When the user turns the current dial, its cam must shift the hinge of the release lever. This rocking part joins the two.

Datum: the axis of a fixed 1.5 mm pin along y; z is up.
- Housing lugs leave y ±3.9 free at the pin.
- Dial cam: its face is at z 17, x -1.0, and moves 0.6 mm either way.
- Return spring: axis at z 11.5, 2.2 mm inside, 3 mm outside. Its end sits at x -2.25 and pushes toward +x with about 6 N.
- Between z 3 and 4.2 the part passes a floor slot, x -3.75 to -0.75, y ±2.8.
- Hinge: a stepped spigot along y at z -5.65. Its first 1.5 mm from the rear side measures 1.5 mm across, the rest 1.45. It must turn stiffly and then stay put. The lever on it pushes 4.6 N toward +x, about 6 mm below the pin.

200,000 a year, indoors.

The lower half has to hold two cross axes in line, the upper half only has to reach the cam. So the link is a channel, 7.6 mm wide, whose web runs on upward as a flat arm. It is stamped from 0.8 mm DC01 and zinc-plated. The arm is 5.2 mm wide to pass the floor slot.

The spring must hold the arm on the cam against the lever's push: 6 × 11.5 = 69 N mm against 4.6 × 6 = 28 N mm. About 2.4 N remain at the cam in the middle setting. The arm's stress stays near 35 MPa where it leaves the channel.

Two pegs, 1.8 mm across and 0.45 mm high, are half-sheared out of the web, so they need no extra pieces. One centres the spring, the other gives the cam a small, definite point of contact.

The pivot holes are 1.6 mm for free rocking. The lower ones are 1.48 mm: the rear one grips the spigot's 1.5 mm step, the front one guides the rest. Both pairs are drilled and reamed after bending, since holes pierced in the flat would not line up.

The model, in OpenSCAD:

```openscad
// Adjusting link. About its pivot: a channel that carries the calibration eccentric, with an arm up to the cam

$fn = 96;

SIDES = [-1, 1];
PIVOT_D = 1.5;
LINK_Z = 38.5;
LEVER_Z = 32.5;
PIVOT_HOLE = 1.6;
ECCENTRIC = 0.35;
LINK_HOLES = [[0, PIVOT_HOLE], [LEVER_Z + ECCENTRIC - LINK_Z, PIVOT_D - 0.02]];
LINK_T = 0.8;
LINK_W = 7.6;
LINK_WEB = -2.25;
LINK_CAM_Z = 55.5;
LINK_SPRING_Z = 50;
LINK_PEG = [1.8, 0.45];
EAR_R = 2.1;

t = LINK_T;
drop = LEVER_Z - LINK_Z;
flange = [drop - EAR_R, EAR_R];
heel = LINK_WEB + 1.5 * t;
web_w = LINK_W - 3 * t;
arm_top = LINK_CAM_Z - LINK_Z + 2.6;
corner_r = 1;
pegs = [[LINK_SPRING_Z, -1], [LINK_CAM_Z, 1]];
eps = 0.01;

// A U about the bend centres, closed at the web and running to x = end.
module bend_outline(radius, end) {
    hull() {
        for (side = SIDES)
            translate([heel, side * web_w / 2]) circle(radius);
        translate([heel, -web_w / 2 - radius])
            square([end - heel, web_w + 2 * radius]);
    }
}

module ear_outline() {
    hull() {
        translate([LINK_WEB - 1, flange[0]])
            square([1, flange[1] - flange[0]]);
        for (z = [flange[0] + corner_r, flange[1] - corner_r])
            translate([EAR_R - corner_r, z]) circle(corner_r);
    }
}

module channel() {
    intersection() {
        translate([0, 0, flange[0] - 1])
            linear_extrude(flange[1] - flange[0] + 2)
                difference() {
                    bend_outline(1.5 * t, EAR_R + 1);
                    bend_outline(t / 2, EAR_R + 2);
                }
        rotate([90, 0, 0])
            linear_extrude(LINK_W + 2, center = true)
                ear_outline();
    }
}

module arm() {
    translate([LINK_WEB, 0, 0])
        rotate([90, 0, 90])
            linear_extrude(t)
                hull() {
                    translate([-web_w / 2, 0]) square([web_w, 1]);
                    for (side = SIDES)
                        translate([side * (web_w / 2 - corner_r), arm_top - corner_r])
                            circle(corner_r);
                }
}

// A peg's disc, pushed the given way from one face of the web.
module punch(z, way, face) {
    translate([LINK_WEB + (1 + face) * t / 2, 0, z - LINK_Z])
        rotate([0, way * 90, 0])
            translate([0, 0, -eps])
                cylinder(d = LINK_PEG[0], h = LINK_PEG[1] + eps);
}

module cross_hole(z, d) {
    translate([0, 0, z])
        rotate([90, 0, 0])
            cylinder(d = d, h = LINK_W + 2 * eps, center = true);
}

difference() {
    union() {
        channel();
        arm();
        // half-sheared pegs: one seats the spring, one rides on the cam
        for (p = pegs) punch(p[0], p[1], p[1]);
    }
    for (h = LINK_HOLES) cross_hole(h[0], h[1]);
    for (p = pegs) punch(p[0], p[1], -p[1]);
}
```
